Two coils share one axis in an oil-filled transformer, and a barrier must stand in the gap between them so that it withstands 28 kV for a minute. The inner coil has a radius of 149 mm, but on one side a 70 mm wide bar under its last turn pushes it out to a flat crest 165 mm from the axis. The outer coil follows the same shape 12 mm further out. Both conductors are 610 mm high, centred between end rings 640 mm apart. Radial grooves in the rings' faces, 30 mm wide and 8 mm deep, lead oil into the gap and out again. Oil up to 100 °C must rise on both faces of the barrier, in passages at least 4 mm wide. Plan for 1500 a year.

A solid wall splits the gap and stops a discharge from running straight across the oil. Of the 12 mm, I give the wall 2 mm and leave two oil ducts of 5 mm. With the spacers that I ask for below, each keeps at least 4.2 mm once wound, above the 4 mm asked.

The wall is insulating paper, wound in place over spacers on the inner coil. Wound like this it takes the coil's own shape: 154 mm inside radius on the round, and drawn out to a flat crest 170 mm from the axis over the bar. A round tube would have to clear the crest, and the gap would then grow all the way round.

Taut paper runs straight from one spacer to the next, though. Over spacers 10 mm wide and 30° apart on the round, the wall would sag 4 mm between them and leave only about 1 mm of the inner duct; at the crest's two corners it would lie on the coil. So I ask the spacers' designer to add one between each two, 15° apart over the whole round. That cuts the sag to 154 × (1 − cos 5.64°) = 0.75 mm and leaves 4.2 mm. One more goes right against the bend on each side of both corners, which leaves 4.5 mm there. The spacers outside the wall are to be added to in the same way, each over one inside; otherwise the outer coil, wound taut as well, would come down to about 1 mm from the wall. The added ones run the full height, as each stands over a groove that stays open on both sides of it. Only those on the crest must stop 15 mm short of the end rings, level with the conductors, so that oil still reaches the passages between them. The model below draws the wall alone, as a smooth curve, without the 0.75 mm that it still sags.

It is 640 mm high and so fills the space between the end rings. That carries it 15 mm past the conductors at each end, which lengthens the path round its edges.

The model, in CadQuery:

```python
"""Main cylinder. The barrier between the two oil ducts that part LV and HV; it runs on past the conductors, between their edge strips."""

import cadquery as cq
from math import acos, atan2, cos, hypot, pi, sin

COIL_H = 640  # over the edge strips: the foil and the HV layers stop 15 short of each end
LV_IN_R = 114
LV_BUILD = 30
LV_WRAP = 1
DUCT = 5
MAIN_T = 2
LV_OUT_R = LV_IN_R + LV_BUILD + DUCT
MAIN_R = LV_OUT_R + DUCT
BAR_T = 10
LEAD_W = 70
START_ROOT_X = -LV_IN_R - BAR_T / 2
FINISH_ROOT_X = START_ROOT_X - LV_BUILD - BAR_T
BULGE_X = FINISH_ROOT_X - BAR_T / 2
FLANK = atan2(LEAD_W / 2, BULGE_X) - acos((LV_OUT_R - LV_WRAP) / hypot(BULGE_X, LEAD_W / 2))  # where the turns leave the round for the finish bar


def turn_outline(radius):
    """What a turn outside the LV foil encloses: a circle, drawn out toward -x over the finish bar."""
    corner = radius - LV_OUT_R + LV_WRAP
    middle = (FLANK + pi) / 2  # halfway round a corner
    x, y = radius * cos(FLANK), radius * sin(FLANK)
    flank_x, flank_y = BULGE_X + corner * cos(FLANK), LEAD_W / 2 + corner * sin(FLANK)
    mid_x, mid_y = BULGE_X + corner * cos(middle), LEAD_W / 2 + corner * sin(middle)
    return (
        cq.Workplane("XY")
        .moveTo(x, -y)
        .threePointArc((radius, 0), (x, y))
        .lineTo(flank_x, flank_y)
        .threePointArc((mid_x, mid_y), (BULGE_X - corner, LEAD_W / 2))
        .lineTo(BULGE_X - corner, -LEAD_W / 2)
        .threePointArc((mid_x, -mid_y), (flank_x, -flank_y))
        .close()
    )


radius = MAIN_R
build = MAIN_T

result = turn_outline(radius + build).extrude(COIL_H).cut(turn_outline(radius).extrude(COIL_H))
```
